This plate closes the outer side of a hollow clamp horn on a pipe press. All sizes count from the pipe axis.

The horn has two cheeks, 120 mm apart inside, that end 980 mm out and 205 mm up. Two 10 mm shelves between them stop 960 mm out, with their top faces 141 mm above and 15 mm below the axis. Both must be joined to your plate. Below -35 mm the side must stay open for access.

A 30 mm clamp bolt pivots midway between the cheeks, 860 mm out and 166 mm up. It stands upright in use. Released, it swings outward and must come to rest level on your plate; with its nut it weighs about 5 kg. Expect rain, sand and rough handling. We use 120 a year.

The plate is 120 mm wide and 20 mm thick, which fills the space between the shelf ends and the cheeks' outer edges. It runs from 35 mm below the axis to 191 mm above. The lower edge lies 10 mm under the bottom shelf, so there is room for that shelf's weld.

An open notch in the top edge receives the bolt. It is 34 mm wide, 2 mm more than the bolt on each side, and 40 mm deep. Its floor is therefore at 151 mm, exactly half a bolt below the pivot, and the bolt stops level. The floor is round, so the bolt lies in it instead of rolling against a corner.

I cut it by laser from S355, then weld and paint it. Nothing is bolted or pinned to it, so it has no drilled holes, which would only cost work and crowd the top shelf's weld.

CAD program (CadQuery, mm):

```python
"""Fixed end. x is the height over the pipe axis; z counts outward from the inner face, 960 mm out."""

import cadquery as cq

PLATE = 10
HEAVY = 20
RING_W = 140
SPAN = RING_W - 2 * PLATE  # between the cheeks
HORN_UP = 205
HATCH = (-35, -120)  # heights of the access opening under the plate
SLOT_W = 34  # for the swing bolt
PIVOT_UP = 166
BOLT_D = 30

END_TOP = HORN_UP - 14
NOTCH = (END_TOP - PIVOT_UP + BOLT_D / 2, SLOT_W)  # the swung bolt lies in it
bottom = HATCH[0]

result = (
    cq.Workplane("XY")
    .moveTo((END_TOP + bottom) / 2, 0)
    .rect(END_TOP - bottom, SPAN)
    .extrude(HEAVY)
    .faces(">Z")
    .workplane(origin=(0, 0, HEAVY))
    .moveTo(END_TOP, 0)
    .slot2D(2 * NOTCH[0], NOTCH[1])
    .cutThruAll()
)
```
